- Joins an image sensor's board to a second board with the motion sensor that steers a drone's stabiliser. The two must move as one, or the picture shakes.
- Datum: the centre of the ball-shaped housing; x toward the scene, y left, z up.
- The sensor board's back is at x = 2, the other board's front at x = -12. Both have 2.2 mm holes at y = ±10, z = ±10.5, are 1 mm thick, and take 2 x 6 mm thread-forming screws.
- The housing offers two columns from the right, ending at y = -10.8, with pilots for the same screws at x = -0.7, z = ±17.8.
- Keep clear of bosses 7 mm across at x = -7.5, z = ±20, and of a motor's wall at y = -14. Leads pass between the boards.
- The boards weigh less than 20 g together and see 5 g at landing.
- 20,000 a year.

Stiffness between the boards is the whole task, so I use PA6 with 30% glass, moulded in one piece.

Four columns, 4.6 mm thick at the middle, span the 14 mm from board to board. Each end has a 1.6 mm pilot, 5.8 mm deep, for the 5 mm of screw that comes through the board. A diagonal cross, 4 mm wide and 1.6 mm thick, ties the columns together near the sensor. A full plate would be stiffer still, but would shut off the leads' way; the cross leaves four openings.

The mould parts in the middle of the cross, and columns and cross taper away from there to both sides.

Two ears, 1.6 mm thick, reach up and down from the right-hand columns to the housing's screws. Their rear edge slants, which keeps them off the bosses at x = -7.5. Their holes run sideways and need a slide. With both boards on one frame, any give in the housing moves the two sensors alike.

CAD program (CadQuery, mm):

```python
"""Camera frame. Four columns on a cross. The image sensor is screwed to their front ends and the board with the inertial sensor to their rear ends, so that the two move as one."""

import math
import cadquery as cq

DRAFT = 1
SMALL_PILOT, SMALL_CLEAR = 1.6, 2.2  # for 2 mm screws
BALL_R = 29
CAMERA_BOARD_X = -13
SENSOR_X = 2
CAMERA_T = 1
CAMERA_SCREW, COLUMN_D, WEB_X, WEB_T, WEB_W = (10, 10.5), 4.4, -0.7, 1.6, 4  # the frame that both boards are screwed to
EAR_Y, EAR_Z, EAR_R = -10, 17.8, 2.6  # its two ears


def lean(height, angle=DRAFT):
    return abs(height) * math.tan(math.radians(angle))


def both_sides(*points):
    return [(x, side * y) for x, y in points for side in (1, -1)]


def four_corners(*points):
    return [(end * x, y) for x, y in both_sides(*points) for end in (1, -1)]


def post(at, root, tip, d, angle=DRAFT / 2, plane="YZ"):
    """A boss or a core pin along the plane's normal, d across at its tip."""
    plane, high = cq.Plane.named(plane), abs(tip - root)
    foot, way = plane.toWorldCoords((*at, root)), plane.zDir * (1 if tip > root else -1)
    return cq.Solid.makeCone(d / 2 + lean(high, angle), d / 2, high, foot, way)


def ear_holes():
    return [post(at, 1.5 - EAR_Y, -1.5 - EAR_Y, SMALL_CLEAR, plane="XZ") for at in both_sides((WEB_X, EAR_Z))]


def frame_pilots(front):
    """The holes in the columns' front (1) or rear (0) ends."""
    end, way = (SENSOR_X, 1) if front else (CAMERA_BOARD_X + CAMERA_T, -1)
    return [post(at, end + way, end - way * 5.8, SMALL_PILOT) for at in four_corners(CAMERA_SCREW)]


corners, ends, (y, z) = four_corners(CAMERA_SCREW), (CAMERA_BOARD_X + CAMERA_T, SENSOR_X), CAMERA_SCREW
web = cq.Workplane("YZ", origin=(WEB_X, 0, 0))

# the cross, whose bars end inside the columns
tilt = math.degrees(math.atan2(z, y))
frame, bar = (
    web.transformed(rotate=(0, 0, angle))
    .rect(2 * math.hypot(y, z), WEB_W)
    .extrude(WEB_T / 2, both=True, taper=DRAFT)
    for angle in (tilt, -tilt)
)
frame = frame.union(bar)

# an ear, thickest at the web
ear = (
    cq.Workplane("XZ", origin=(0, EAR_Y, 0))
    .polyline([
        (ends[0] + 4, z),
        (ends[1] - 0.3, z),
        (WEB_X + EAR_R - 0.1, EAR_Z + EAR_R - 0.1),
        (WEB_X, EAR_Z + EAR_R),
        (WEB_X - EAR_R + 0.8, EAR_Z + EAR_R - 0.1),
        (ends[0] + 4, z + COLUMN_D / 2),
    ])
    .close()
    .extrude(WEB_T, both=True)
    .intersect(
        web.center(EAR_Y, BALL_R / 2)
        .rect(WEB_T, BALL_R)
        .extrude(WEB_X - ends[0], both=True, taper=DRAFT / 2)
    )
)

for at in corners:
    for end in ends:
        frame = frame.union(post(at, WEB_X, end, COLUMN_D + 0.2 - 2 * lean(end - WEB_X, DRAFT / 2)))
frame = frame.union(ear).union(ear.mirror("XY"))
for hole in frame_pilots(0) + frame_pilots(1) + ear_holes():
    frame = frame.cut(hole)

result = frame
```
